Inside a fan's glass dome this part carries two porcelain E26 holders, 36 mm across and 40 mm long, each fixed by two M3 screws 16 mm apart with its leads leaving the back through a 7 mm stub; the A15 bulbs are 48 × 85 mm and screw in by 22 mm. It lies against the pan above, which is the datum, on three M4 screws at 71 mm radius and 60, 180 and 300°, with three 8 mm screw heads in its way at 0, 120 and 240°. The glass leaves a 100 mm radius at the top and 90 mm of depth on the axis. A reversing switch (5 mm knob, 4 mm travel, screws 28 mm apart) and a capacitor with one screw ear stand above it, through the pan's 116 mm opening, and the owner works the switch from below; 50,000 a year.

A bulb standing upright in its holder needs 40 - 22 + 85 = 103 mm, and the dome is only 90 mm deep. So the bulbs lie flat, side by side and pointing opposite ways.

The plate is a disc of 82 mm radius in 1.5 mm DC01 steel, made in a progressive die and zinc plated. Two tabs, 28 mm wide, are bent down 40 mm at its edge to carry the holders. Their axes are 54 mm apart and 31.5 mm below the datum. That leaves 6 mm between the bulbs and 6 mm above them.

Each tab has a 7.5 mm hole for the holder's stub. The leads go back up through two 10 mm holes, sized for grommets. Three 9 mm holes clear the pan's screw heads, and a 6 × 10 mm window lets the switch's knob slide its 4 mm.

The model, in OpenSCAD:

```openscad
// Socket plate.

$fn = 96;

CLEAR_3 = 3.4;
CLEAR_4 = 4.5;
BEND_R = 1;
PLATE_HOLES_R = 71;
KEYHOLE_D = 9;
REFLECTOR_R = 82;
REFLECTOR_T = 1.5;
TAB_X = 68;
TAB_W = 28;
TAB_H = 40;
NOTCH_Y = 9;
WIRE_HOLE = 10;
WIRE_HOLES = [[45, -14], [-45, 14]];
POTTING_D = 7;
LAMP_Y = 27;
LAMP_DROP = 30;
HOLDER_HOLES = 16;
SWITCH_R = 46;
SWITCH_TURN = 205;
SWITCH_HOLES = 28;
KNOB = 5;
THROW = 4;
CAPACITOR_R = 32;
CAPACITOR_TURN = 25;
CAPACITOR_EAR = 24;

function polar(r, angle) = [r * cos(angle), r * sin(angle)];

PAN_HOLES = [for (a = [0:120:359]) polar(PLATE_HOLES_R, a)];
REFLECTOR_HOLES = [for (a = [60:120:359]) polar(PLATE_HOLES_R, a)];

t = REFLECTOR_T;
corner_r = 2;
eps = 0.01;

module holes(points, d) {
    for (p = points)
        translate(p)
            circle(d = d);
}

// Round plate with a notch beside each tab
module outline() {
    offset(r = -corner_r)
        offset(r = 2 * corner_r)
            offset(delta = -corner_r)
                difference() {
                    circle(r = REFLECTOR_R, $fn = 360);
                    for (a = [0, 180])
                        rotate(a)
                            translate([TAB_X, -REFLECTOR_R])
                                square([REFLECTOR_R, REFLECTOR_R - NOTCH_Y]);
                }
}

module plate() {
    translate([0, 0, -t])
        linear_extrude(t)
            difference() {
                outline();
                holes(WIRE_HOLES, WIRE_HOLE);
                holes(REFLECTOR_HOLES, CLEAR_4);
                holes(PAN_HOLES, KEYHOLE_D);

                // Switch
                rotate(SWITCH_TURN)
                    translate([SWITCH_R, 0]) {
                        square([KNOB + 1, KNOB + THROW + 1], center = true);
                        holes([[0, -SWITCH_HOLES / 2], [0, SWITCH_HOLES / 2]], CLEAR_3);
                    }

                // Capacitor
                rotate(CAPACITOR_TURN)
                    holes([[CAPACITOR_R, CAPACITOR_EAR]], CLEAR_3);
            }
}

function bend(r, first, last, steps = 24) = [
    for (i = [0:steps])
        [TAB_X, -t - BEND_R] + polar(r, first + (last - first) * i / steps)
];

// Bent tab with the lamp holder's holes
module tab() {
    difference() {
        translate([0, -LAMP_Y, 0])
            rotate([90, 0, 0])
                linear_extrude(TAB_W, center = true)
                    polygon(concat(
                        [[TAB_X - 1, -t]],
                        bend(BEND_R, 90, 0),
                        [[TAB_X + BEND_R, -t - TAB_H], [TAB_X + BEND_R + t, -t - TAB_H]],
                        bend(BEND_R + t, 0, 90),
                        [[TAB_X - 1, 0]]
                    ));

        translate([TAB_X + BEND_R - eps, -LAMP_Y, -t - LAMP_DROP])
            rotate([0, 90, 0])
                linear_extrude(t + 2 * eps) {
                    circle(d = POTTING_D + 0.5);
                    holes([[0, -HOLDER_HOLES / 2], [0, HOLDER_HOLES / 2]], CLEAR_3);
                }
    }
}

union() {
    plate();
    for (a = [0, 180])
        rotate(a)
            tab();
}
```
